When a cart's battery drawer is pushed shut, its plug enters a fixed socket. The part wanted here holds that socket above the cart's flat steel floor.

Requirements:
- Socket body 40 mm wide and 24 mm high, its centre 75 mm above the floor.
- Two M4 screws at that height, 27 mm either side of the centre, with nuts behind.
- The seat is upright and square to the drawer's travel.
- Mating pushes the socket with about 50 N. The seat may give at most 0.5 mm, because the plug aligns itself only sideways.
- Damp air that may carry battery gas.
- Yearly need: 60.

A single upright plate is enough, if it is stiff enough against the plug. It is laser cut from 3 mm 304 and welded to the floor along its lower edge.

At 70 mm wide, 50 N at 75 mm height bends it by 50 × 75³ / (3 × 193,000 × 157.5) = 0.23 mm, about half of what is allowed. The stress at the foot is 36 MPa. In 2 mm sheet it would give 0.8 mm, which is too much.

The width also leaves 8 mm from each 4.5 mm hole's centre to the edge. The plate is 90 mm high, so it backs the whole socket with 3 mm to spare, and its upper corners are rounded to 5 mm for the hands that work there.

The part in build123d (millimetres):

```python
"""Socket plate."""

from build123d import *

CLEAR = {4: 4.5, 5: 5.5, 6: 6.6, 8: 9, 10: 11}
EAR = 7
DOCK = (40, 24, 20)
DOCK_H = 75
DOCK_PLATE = (70, 90, 3)


def ear_holes(size):
    return [(side * (size[0] / 2 + EAR), 0) for side in (-1, 1)]


def standing_plate(width, height, thickness, holes=(), d=0):
    """Is welded on its edge, which lies on the x axis."""
    with BuildPart() as plate:
        with BuildSketch() as outline:
            Rectangle(width, height, align=(Align.CENTER, Align.MIN))
            fillet(outline.vertices().group_by(Axis.Y)[-1], 5)
        extrude(amount=thickness)
        if holes:
            with Locations(*holes):
                Hole(d / 2)
    return plate.part


result = standing_plate(*DOCK_PLATE, [(x, DOCK_H) for x, _ in ear_holes(DOCK)], CLEAR[4])
```
